Under the rear of a floor robot, a 4 mm washable pad must be held flat, kept evenly damp and taken off by hand. What holds it lies between the pad's top, 4 mm above the floor, and the container's flat underside at 6 mm. X is forward from the robot's axis. The container ends at X −92; ahead of that, the robot's belly is at 14 mm, free to X −45. Water drips from the container at (−129, −38.5), and leakage from a pump's well at (−129, −43.5), which must stay apart from it. Two sockets of 9 mm, 3 mm deep, at (−117, ±72) have 6 × 2 mm magnets in their roofs. The pad grips six patches of hook tape, 20 × 40 × 0.9 mm. The robot presses with up to 18 N, and the floor drags with up to 9 N. The rear may reach a radius of 165 mm. Plan for 60,000 a year.

Only 2 mm of height is free under the container, so the plate is 2 mm thick there, moulded in ABS. Ahead of the container there is more room: a rim 1.7 mm thick rises to 13.3 mm, 0.7 mm below the belly, and stiffens the part that nothing backs.

Two pegs of 8.6 mm take the drag, 4.5 N each, and magnets in their ends hold the plate up. A pull by hand frees it.

For even wetting, a channel 3.2 mm wide and 1 mm deep leads the water to the middle, then forks twice to four holes of 1.5 mm at Y ±20 and ±60. From the first fork, each way is 66 mm long, so the holes share alike. The container's underside closes the channel. The leakage has its own 2.5 mm hole, 2 mm from the channel's end.

Six pockets 0.9 mm deep sink the hook tape flush, so the pad lies flat.

The model, in FreeCAD:

```python
"""Mop plate."""

import math
import FreeCAD as App
import Part
from FreeCAD import Vector

RIGHT, LEFT = -1, 1
SIDES = (RIGHT, LEFT)
DRAFT = 0.6  # degrees, on the rim's walls; the low edge, pegs, channel, holes and pockets are straight


def paired(*points):
    return [(x, side * y) for x, y in points for side in SIDES]


TANK_X = -92.3
TANK_Z = (6, 69.5)
PUMP_AT = (-129, -54)
HOSE_BEND = 6
NOZZLE_Y = 3.5
DRIP_AT = (PUMP_AT[0], PUMP_AT[1] + NOZZLE_Y + 2 * HOSE_BEND)
DRAIN_AT = (PUMP_AT[0], -43.5)
MOP_DRAIN_D = 2.5  # the pump's well drains through the mop plate onto the pad, apart from the water's channel
MOP_R, MOP_T, MOP_CORNERS, MOP_ROUND, MOP_TONGUE_Z = 157.5, 4, [(-111, 111), (-53, 90)], 20, 13.3
MOP_PEGS, MOP_PEG_D, MOP_PEG_Z, MAGNET = paired((-117, 72)), 8.6, TANK_Z[0] + 3, (6, 2)
MOP_PATCHES = [*paired((-66, 60), (-102, 80)), (-66, 0), (-144, 0)]
MOP_HOLE_PITCH, MOP_HOLE_D, CHANNEL_W, CHANNEL_DEPTH, CHANNEL_STEP = 40, 1.5, 3.2, 1, 6.2


def poly(points, z):
    """An outline through points; a third number rounds that corner."""
    corners = [Vector(p[0], p[1], z) for p in points]
    edges, ends = [], []
    for k, p in enumerate(points):
        here = corners[k]
        if len(p) == 2:
            ends.append((here, None, here))
            continue
        a = (corners[k - 1] - here).normalize()
        b = (corners[(k + 1) % len(points)] - here).normalize()
        half = a.getAngle(b) / 2
        reach = p[2] / math.tan(half)
        middle = here + (a + b).normalize() * (p[2] * (1 / math.sin(half) - 1))
        ends.append((here + a * reach, middle, here + b * reach))
    for k, (start, middle, end) in enumerate(ends):
        if middle is not None:
            edges.append(Part.Arc(start, middle, end).toShape())
        edges.append(Part.LineSegment(end, ends[(k + 1) % len(ends)][0]).toShape())
    return Part.Wire(edges)


def prism(points, z0, z1):
    """A straight prism from z0 to z1."""
    return Part.Face(poly(points, z0)).extrude(Vector(0, 0, z1 - z0))


def centred(at, length, width, r):
    x, y = length / 2, width / 2
    return [(at[0] + i * x, at[1] + j * y, r) for i, j in ((-1, -1), (1, -1), (1, 1), (-1, 1))]


def lobe(a, b, r, z0, z1):
    """A straight slot round two circles."""
    a, b = Vector(*a, z0), Vector(*b, z0)
    way = (b - a).normalize() * r
    side = Vector(-way.y, way.x, 0)
    outline = Part.Wire([
        Part.Arc(a + side, a - way, a - side).toShape(),
        Part.LineSegment(a - side, b - side).toShape(),
        Part.Arc(b - side, b + way, b + side).toShape(),
        Part.LineSegment(b + side, a + side).toShape(),
    ])
    return Part.Face(outline).extrude(Vector(0, 0, z1 - z0))


def holes(points, d, z0, z1):
    """Straight holes to cut."""
    return [Part.makeCylinder(d / 2, z1 - z0, Vector(x, y, z0)) for x, y in points]


def pegs(points, d, root, tip):
    """Straight pegs with a chamfered tip."""
    step = 0.3
    return [Part.makeCylinder(d / 2, tip - step - root, Vector(x, y, root)).fuse(
                Part.makeCone(d / 2, d / 2 - step, step, Vector(x, y, tip - step)))
            for x, y in points]


def both_sides(half):
    return half + [(x, -y, *r) for x, y, *r in half[::-1]]


def mop_half(inset):
    (x0, y0), (x1, y1) = MOP_CORNERS
    out = (x0 - x1, y0 - y1)
    return [(x1 - inset, y1 - inset * 0.8, 3), (x0 + out[0], y0 + out[1] - inset * 1.1)]


def mop_base(inset, z0, z1):
    x1, y1 = MOP_CORNERS[1]
    disc = Part.makeCylinder(MOP_R - inset, z1 - z0, Vector(0, 0, z0))
    solid = disc.common(prism(both_sides(mop_half(inset)), z0, z1))
    corners = [e for e in solid.Edges
               if abs(e.CenterOfMass.z - (z0 + z1) / 2) < 0.01
               and e.CenterOfMass.x < x1 - 10 and abs(e.CenterOfMass.y) > y1]
    return solid.makeFillet(MOP_ROUND - inset, corners)


def tongue(inset, back, z0, z1):
    """The mop's outline in front of back, from z0 to z1. It narrows on its way by the draft."""
    (x1, y1, r), (x0, y0) = mop_half(inset)
    slope = (y0 - y1) / (x0 - x1)
    sections = []
    for z in (z0, z1):
        d = abs(z - z0) * math.tan(math.radians(DRAFT))
        edge_y = y1 - d * math.hypot(1, slope)
        front, rear = x1 - d, back + d
        half = [(front, edge_y + slope * (front - x1), r - d), (rear, edge_y + slope * (rear - x1))]
        sections.append(poly(both_sides(half), z))
    return Part.makeLoft(sections, True, True)


low, top = MOP_T, TANK_Z[0]
plate = mop_base(0.3, low, top).fuse([
    tongue(0.5, TANK_X + 0.1, top - 0.5, MOP_TONGUE_Z),
    *pegs(MOP_PEGS, MOP_PEG_D, top - 0.5, MOP_PEG_Z),
]).removeSplitter()
plate = plate.cut(tongue(2.2, TANK_X + 1.8, MOP_TONGUE_Z, top))

# a channel takes the water to the middle and forks twice, so that the way to each of four holes is equally long
feed, cross, last = (DRIP_AT[0] + k * CHANNEL_STEP for k in range(3))
forks, pitch = [s * MOP_HOLE_PITCH for s in SIDES], MOP_HOLE_PITCH
ends = [[(last, y + s * pitch / 2) for s in SIDES] for y in forks]
runs = [(DRIP_AT, (feed, 0)), ((feed, 0), (cross, 0)), [(cross, y) for y in forks],
        *[((cross, y), (last, y)) for y in forks], *ends]
channel = [lobe(a, b, CHANNEL_W / 2, top - CHANNEL_DEPTH, top) for a, b in runs]
plate = plate.cut(channel[0].fuse(channel[1:]).removeSplitter())
plate = plate.cut([
    *holes(ends[0] + ends[1], MOP_HOLE_D, low, top),
    *holes([DRAIN_AT], MOP_DRAIN_D, low, top),
    *[prism(centred(p, 20.6, 40.6, 1), low, low + 0.9) for p in MOP_PATCHES],
    *holes(MOP_PEGS, MAGNET[0] + 0.2, MOP_PEG_Z - MAGNET[1], MOP_PEG_Z),
])

result = plate.removeSplitter()
Part.show(result)
```
